Customers screw their tools onto the end of an actuator's tubular rod. This fitting closes the tube and carries the tool's thread.

- Tube: 24.96 mm outside, tapped M22 x 1 for 14 mm from its front end, which is the datum.
- Tool side: male M12 x 1.25, with at least 20 mm of thread for the tool and a 6 mm lock nut.
- A 17 mm open spanner must hold the rod while the tool is tightened with up to 40 N m.
- For service the rod, with this fitting on it, is drawn back through a 25 mm bush that must not be scratched.
- Force 680 N both ways; 50 N across the tip.
- It is exposed to workshop air. 600 a year.

Tool thread, spanner grip and tube thread share one axis, so the stud is turned from C45 bar in one piece. The flats are milled, and nickel plating keeps rust off.

In front stands an M12 x 1.25 end, 23 mm long with 20.5 mm of thread. On its 86 mm² core, 680 N is only 8 MPa, and 50 N across the tip adds about 9 MPa.

Next comes a 17 mm square, 10 mm long, with its corners turned down to 22 mm. A 2 mm collar then seats on the tube's end. At 24.5 mm it stays 0.23 mm inside the tube's surface all round, so it passes the bush even if the thread sits slightly off centre.

The tail is M22 x 1 and 12 mm long, with a 2 mm relief behind the collar so that the collar seats fully. It is drilled out to 15 mm, which takes about 18 g off the moving end and leaves a 2.8 mm wall at the relief.

The model, in CadQuery:

```python
"""Rod stud. z = 0 is the tip of the tool's thread; the tube's front end, the datum, lies at z = 35, and the tail runs on into the tube."""

from math import radians, tan
import cadquery as cq

LEAD_IN = 0.5
DRILL_POINT = 140
ROD_D = 25
RELIEF_W = 2
RELIEF_UNDER = 1.4
SOCKET_M = 22
STUD_M = 12
STUD_L = 23
SQUARE_AF, SQUARE_D, SQUARE_L = 17, 22, 10
COLLAR_D, COLLAR_L = 24.5, 2  # just under the rod's size, so that the bush passes it however the thread centres
STUD_TAIL, STUD_HOLLOW, STUD_CHAMFER = 12, 15, 1


def half_section(points):
    """The half section of a round piece, from (diameter, z) corners."""
    return cq.Workplane("XZ").polyline([(d / 2, z) for d, z in points]).close()


def point_length(d):
    return d / 2 / tan(radians(DRILL_POINT / 2))


d, relief, c = COLLAR_D, SOCKET_M - RELIEF_UNDER, STUD_CHAMFER
collar, tail = STUD_L + SQUARE_L, STUD_L + SQUARE_L + COLLAR_L
stud = half_section([(0, 0), (STUD_M - 2 * c, 0), (STUD_M, c), (STUD_M, STUD_L), (SQUARE_D - 2 * LEAD_IN, STUD_L),
                     (SQUARE_D, STUD_L + LEAD_IN), (SQUARE_D, collar), (d - 2 * LEAD_IN, collar), (d, collar + LEAD_IN), (d, tail),
                     (relief, tail), (relief, tail + RELIEF_W), (SOCKET_M, tail + RELIEF_W), (SOCKET_M, tail + STUD_TAIL - c),
                     (SOCKET_M - 2 * c, tail + STUD_TAIL), (STUD_HOLLOW, tail + STUD_TAIL), (STUD_HOLLOW, tail),
                     (0, tail - point_length(STUD_HOLLOW))]).revolve(360, (0, 0), (0, 1))
# Spanner square
stud = stud.cut(
    cq.Workplane("XY", origin=(0, 0, STUD_L))
    .circle(ROD_D / 2)
    .rect(SQUARE_AF, SQUARE_AF)
    .extrude(SQUARE_L)
)

result = stud
```
